Background: the wheels of an underwater cleaner turn on fixed plastic stub axles, and need a replaceable bearing between wheel and axle. Depths are outward from the side frame's inner face, in mm.
- Axle: glass-filled polypropylene, 20 across at depth 3, tapering 0.5° a side, end face at 54.5. Its foot gives a thrust face at depth 10, 35.6 across.
- Wheel hub: acetal, bore 25 at depth 12.5, tapering 0.5° a side to 54; keyway 3.2 wide, 1.2 deep and 10 long from the inner end.
- A fixed cap, 30 across, closes the axle's end at 54.5.
- Load: 150 N from the track, centred at depth 39.5; 25 rpm, both ways.
- The bearing must turn with the wheel.
- Sandy pool water, no grease.
- Quantity: 240,000 a year.

Water is the only lubricant, so the bush is moulded in acetal, which slides on the glass-filled axle without grease. It wears in place of the wheel.

It runs from depth 10.3 to 54, nearly the whole axle. The track's pull at 39.5 then falls 14.5 mm inside its outer end, and the wheel has no overhang to tilt it. Pressure is low: 150 N over 20 x 43.7 mm is 0.17 MPa on average, and about twice that at the outer end.

The bore follows the axle's taper with 0.3 mm of play on diameter. The outside is 0.08 mm over the hub's bore for a light press, and a key 3 mm wide and 1.1 high makes sure that it turns with the wheel. A 32 mm flange, 2.2 thick, takes side thrust on the axle's foot. The mould parts under that flange, and a core pin forms the bore; both tapers serve as draft.

CAD program (FreeCAD, mm):

```python
"""Wheel bush."""

import math
import FreeCAD as App
import Part
from FreeCAD import Vector

DRAFT = 1
HUB_FROM = 12.5
HUB_TO = 54
HUB_D = 30
AXLE_D = 20
AXLE_FOOT = 10
BUSH_D = 25
PLAY = 0.3
PLATE = 3


def tan(a):
    return math.tan(math.radians(a))


def peg(at, d, h, draft=DRAFT):
    """A round boss or hole, d across where it starts, that narrows by its draft."""
    if draft:
        return Part.makeCone(d / 2, d / 2 - h * tan(draft), h, Vector(*at))
    return Part.makeCylinder(d / 2, h, Vector(*at))


def ruled(*outlines):
    """A drafted solid through outlines, each the corners of a polygon."""
    wires = [Part.makePolygon([Vector(*p) for p in o + o[:1]]) for o in outlines]
    return Part.makeLoft(wires, True, True)


def rib(x0, x1, y0, y1, z0, z1, draft=DRAFT):
    """A drafted rib with its root at z0."""
    d = abs(z1 - z0) * tan(draft)
    return ruled(
        [(x0, y0, z0), (x1, y0, z0), (x1, y1, z0), (x0, y1, z0)],
        [(x0 + d, y0 + d, z1), (x1 - d, y0 + d, z1), (x1 - d, y1 - d, z1), (x0 + d, y1 - d, z1)],
    )


def bush_key(grow):
    return rib(-BUSH_D / 2 - 1.1 - grow, 1 - BUSH_D / 2, -1.5 - grow, 1.5 + grow, HUB_FROM, HUB_FROM + 10 + grow)


bush = peg((0, 0, AXLE_FOOT + PLAY), HUB_D + 2, HUB_FROM - AXLE_FOOT - PLAY, draft=0)
bush = bush.fuse(peg((0, 0, HUB_FROM), BUSH_D + 0.08, HUB_TO - HUB_FROM, draft=0.5)).removeSplitter()
bush = bush.makeChamfer(0.5, [e for e in bush.Edges if e.CenterOfMass.z > HUB_TO - 0.01])
bush = bush.fuse(bush_key(0)).removeSplitter()
bush = bush.cut(peg((0, 0, PLATE), AXLE_D + PLAY, HUB_TO, draft=0.5))

result = bush
Part.show(result)
```
